Fixes a camera tray under two round rods below a drone, and lets the user slide the tray along to balance the craft. Each rod has two of these parts.

Datum: rod axis, with y down toward the tray and x toward the craft's centreline.
- Rod: 10 mm aluminium tube, which must not be dented.
- Tray: upper face at y = 9, 2 mm thick, with 3.4 mm holes at x = 10 and 20. M3 screws go up through them, 20 mm long at x = 10 and 8 mm long at x = 20. Both must be reached from below.
- The frame is 15 mm above the rod's axis.
- Load: in a hard landing the tray pulls the worst clamp down with about 320 N.
- Outdoor use.
- 2,000 a year.

To slide and then hold without denting a thin tube, the grip should go all round it. The part is a slit eye, laser cut from 6 mm plate of 6061-T6, with its bore reamed to the rod's 10 mm. The wall is 3 mm, thin enough to spring shut.

A 4.5 mm slit runs inboard from the bore and parts the jaw from the foot. The 20 mm screw passes freely through tray and foot and threads into the jaw, so tightening it closes the eye and pulls the tray up in one go. It fills all 5.75 mm of thread and ends 1 mm proud. The 8 mm screw threads only into the foot. With the long screw loosened, the tray stays attached and can be moved.

The foot stands on the tray out to x = 24, while the jaw stops at x = 14, just past its screw. Above the rod the part is 8 mm high, well clear of the frame.

The part in CadQuery (millimetres):

```python
"""Tray clamp."""

import cadquery as cq

M3 = 3
M3_CLEAR = 3.4
RAIL_D = 10
HANGER_T = 6
CLAMP_D, CLAMP_DROP, CLAMP_SLIT, CLAMP_SCREWS = 16, 9, 4.5, (10, 20)  # pinch screw and foot screw inboard of the rail


def clamp_body(bore):
    """A slit eye round the rail: the foot (+y) stands on the tray, and the pinch screw draws the jaw toward it."""
    jaw, toe = (x + 4 for x in CLAMP_SCREWS)
    slit = cq.Workplane("XY").box(toe, CLAMP_SLIT, HANGER_T, centered=(False, True, True))
    eye = cq.Workplane("XY").circle(bore / 2).extrude(HANGER_T / 2, both=True)
    return (
        cq.Workplane("XY")
        .moveTo(0, -CLAMP_D / 2)
        .lineTo(jaw, -CLAMP_D / 2)
        .lineTo(jaw, 0)
        .lineTo(toe, 0)
        .lineTo(toe, CLAMP_DROP)
        .lineTo(3, CLAMP_DROP)
        .lineTo(0, CLAMP_D / 2)
        .threePointArc((-CLAMP_D / 2, 0), (0, -CLAMP_D / 2))
        .close()
        .extrude(HANGER_T / 2, both=True)
        .cut(slit)
        .edges("|Z")
        .filter(lambda e: e.Center().x > jaw - 1)
        .fillet(1)
        .cut(eye)
    )


pinch, foot = CLAMP_SCREWS
clamp = (
    clamp_body(RAIL_D)
    .copyWorkplane(cq.Workplane("ZX", origin=(0, CLAMP_DROP, 0)))
    .pushPoints([(0, pinch), (0, foot)])
    .hole(M3, CLAMP_DROP + CLAMP_D)
    .copyWorkplane(cq.Workplane("ZX", origin=(0, CLAMP_DROP, 0)))
    .pushPoints([(0, pinch)])
    .hole(M3_CLEAR, CLAMP_DROP)
)

result = clamp
```
